Design the end cover for a robot joint, over its circuit board. It comes off for service and keeps out dust and splashes. Two per robot, 800 a year for at least four years.

Heights are from the joint's coupling face, along its axis:

- The housing is a barrel of 58 mm radius. It ends in a flat rim tilted by 18°, which crosses the axis at 129 mm.
- On the rim lies a foam strip, 3 mm thick when free, that seals when squeezed by about 30%.
- Three posts with M3 threads end at 146.1 mm, on a 39 mm radius, 120° apart. One stands on the side where the rim is highest.
- The screws are M3 x 8 cap screws that seal under their 5.5 mm heads.
- Wires reach up to 150 mm.

The cover carries no load except bumps from people beside the arm, so it should have no hard edges. It may stand out past the barrel by 0.5 mm at most.

The 3200 covers of four years pay for a mould, and PC-ABS takes bumps well. The shape is a shallow cup with an even 2.5 mm wall and 1° of draft, so it leaves the mould cleanly and shrinks evenly.

Its top is at 156 mm, so the inside, at 153.5 mm, clears the wires by 3.5 mm. An 8 mm radius rounds the outer edge. The rim follows the 18° tilt, 2.1 mm off the housing.

Three bosses reach down to the posts at 146.1 mm. They stop the cover there, so the screws can't crush the foam: it always ends at 2.1 mm, squeezed by 30%. Each boss has a 2.5 mm floor with a 3.4 mm hole, and a well from the top that sinks the screw head. The head seals on the floor, so splashes that gather in the well can't seep through the hole; a plain screw would let them in. The well also keeps the boss wall near 2.3 mm, close to the rest, which avoids sink marks.

CAD program (build123d, mm):

```python
"""Large cap."""

import math
from types import SimpleNamespace as Sizes
from build123d import *

GASKET = Sizes(t=3, fitted=2.1, w=4, inset=0.5)  # foam, between housing and cap
CAP_WALL, CAP_DRAFT, CAP_FLOOR, CAP_BOSS_D = 2.5, 1, 2.5, 10.5
POST_ANGLES = (0, 120, 240)  # standoffs of board, cable support and cap
BOARD_POST, SHORT_POST, BOARD_T, SUPPORT_T = 15, 10, 1.6, 1.5
BIG = Sizes(
    name="Large", m=4, lock_m=3, count=8, plate=5, front=12, pilot_r=36, centre=85, length=156, slant=18, seam=27, cap_edge=8, badge_d=0,
    ring_bore=40, ring_d=95, ring_w=15, ring_z=13, race_d=64, inner_pcd=52, outer_pcd=83, ring_screws=16,  # of the outer bearing ring, and as many of the circular spline between them
    size=25, cup_z=29, cup_d=62, cup_boss=6, cup_bore=20, cup_pcd=30, cup_m=6, recess=42, spline_z=51, spline_d=85, spline_w=10, spline_pcd=75,
    dowel=Sizes(d=4, length=12, sunk=8, pcd=34),
    can_d=97, can_end=103, post_r=39, shield_r=45.5, shield_end=108, lead_r=36.5,
    stator_d=85, stack=18, stack_z=77.5, winding=5.5, gap_d=63, rotor_bore=51, windows=8,
    ball="6805", journal=25, seat=24, ball_d=37, ball_w=7, ball_z=(64, 98.5), shaft_bore=18, flats=22,
    tube_d=15, tube_bore=12, tube_ball_d=21, seal_d=21, star_r=22, magnet_d=34.5, chip_r=13.5, board_r=43,
    retainer=Sizes(t=2, r=26.5, screw_r=22.5), small_m=2.5, spline_sink=6.5,
    clutch=Sizes(d=34, t=0.7, cone=1.1, squeeze=0.8),
    clip=Sizes(t=1.2, groove=22.9, slot=1.3, lug=4.4, back=3, hole=2, wide=4, gap=4.5),  # DIN 471
    screws=Sizes(coupling=12, lock=12, inner=16, outer=20, cup=30, spline=30, small=8),
    ratio=120, motor_nm=1.9, amps=13.7, rated=140, peak=200, speed=150,  # the motor gives 160 through the reducer's 70%; rated is the reducer's limit for average torque
    grams=Sizes(inner=230, outer=390, spline=175, cup=85, cam=158, stack=227, windings=169, rotor=156))
LARGE = Sizes(name="Large", drive=BIG, r=58, neck=70, bolt_r=49)
UP = (Align.CENTER, Align.CENTER, Align.MIN)
CUT = Mode.SUBTRACT
CLEAR = {2: 2.4, 2.5: 2.9, 3: 3.4, 4: 4.5, 5: 5.5, 6: 6.6, 8: 9}
SINK = {2: 4.2, 2.5: 5, 3: 6, 4: 7.5, 5: 9.5, 6: 11, 8: 14}


def tan(angle):
    return math.tan(math.radians(angle))


def polar(r, angle, z=0):
    return Vector(r * math.cos(math.radians(angle)), r * math.sin(math.radians(angle)), z)


def outline(points, plane=Plane.XY):
    """A sketch through (x, y) or (x, y, corner radius)."""
    with BuildSketch(plane) as sketch:
        Polygon(*[p[:2] for p in points], align=None)
        for x, y, r in (p for p in points if len(p) > 2):
            fillet(sketch.vertices().sort_by_distance((x, y, 0))[0], r)
    return sketch.sketch


def chamfered(profile):
    """The corners of a turned profile of (r, z) or (r, z, chamfer)."""
    corners = []
    for before, p, after in zip(profile[-1:] + profile[:-1], profile, profile[1:] + profile[:1]):
        at = Vector(*p[:2])
        ends = [at + (Vector(*q[:2]) - at).normalized() * p[2] for q in (before, after)] if len(p) > 2 else [at]
        corners += [(e.X, e.Y) for e in ends]
    return corners


def spin(profile, mode=Mode.ADD):
    revolve(outline(chamfered(profile), Plane.XZ), Axis.Z, mode=mode)


def seam_plane(d):
    return Plane((0, 0, d.length - d.seam), x_dir=(1, 0, tan(d.slant)), z_dir=(-tan(d.slant), 0, 1))


def board_z(d):
    return d.shield_end + BOARD_POST


def support_z(d):
    return board_z(d) + BOARD_T + SHORT_POST


def cap_seat(d):
    return support_z(d) + SUPPORT_T + SHORT_POST


def cap_form(s, wall=0):
    """The cap's drafted outside, or with its wall the room in it, running on past the seam."""
    d = s.drive
    low, top = d.length - d.seam - s.r * tan(d.slant) - 2, d.length - wall
    radius = lambda z: s.r - wall - (z - d.length + d.seam) * tan(CAP_DRAFT)
    with BuildPart() as form:
        revolve(outline([(0, low), (radius(low), low), (radius(top), top, d.cap_edge - wall), (0, top)], Plane.XZ), Axis.Z)
    return form.part


s = LARGE

d, outside, room = s.drive, cap_form(s), cap_form(s, CAP_WALL)
seat = cap_seat(d)
boss, well = d.length - 1 - seat, d.length - seat - CAP_FLOOR
with BuildPart() as piece:
    add(outside)
    add(room, mode=CUT)
    split(bisect_by=seam_plane(d).offset(GASKET.fitted), keep=Keep.TOP)
    with Locations(*[polar(d.post_r, a, seat) for a in POST_ANGLES]):
        Cone(CAP_BOSS_D / 2, CAP_BOSS_D / 2 + boss * tan(CAP_DRAFT), boss, align=UP)
        Cylinder(CLEAR[3] / 2, CAP_FLOOR, align=UP, mode=CUT)
        with Locations((0, 0, CAP_FLOOR)):
            Cone(SINK[3] / 2, SINK[3] / 2 + well * tan(CAP_DRAFT), well, align=UP, mode=CUT)
    fillet([e for e in piece.edges().filter_by(GeomType.CIRCLE) if e.radius < CAP_BOSS_D and abs(e.arc_center.Z - d.length + CAP_WALL) < 0.01], 0.8)
    for z, mode in ((d.length - CAP_WALL, Mode.ADD), (d.length, CUT)) * bool(d.badge_d):  # a sunk round face at an even wall, which this cap lacks: its badge_d is 0
        r = d.badge_d / 2 - (d.length - z) / 2
        spin([(0, z - 0.5), (r, z - 0.5), (r + 0.5, z), (0, z)], mode)

result = piece.part
```
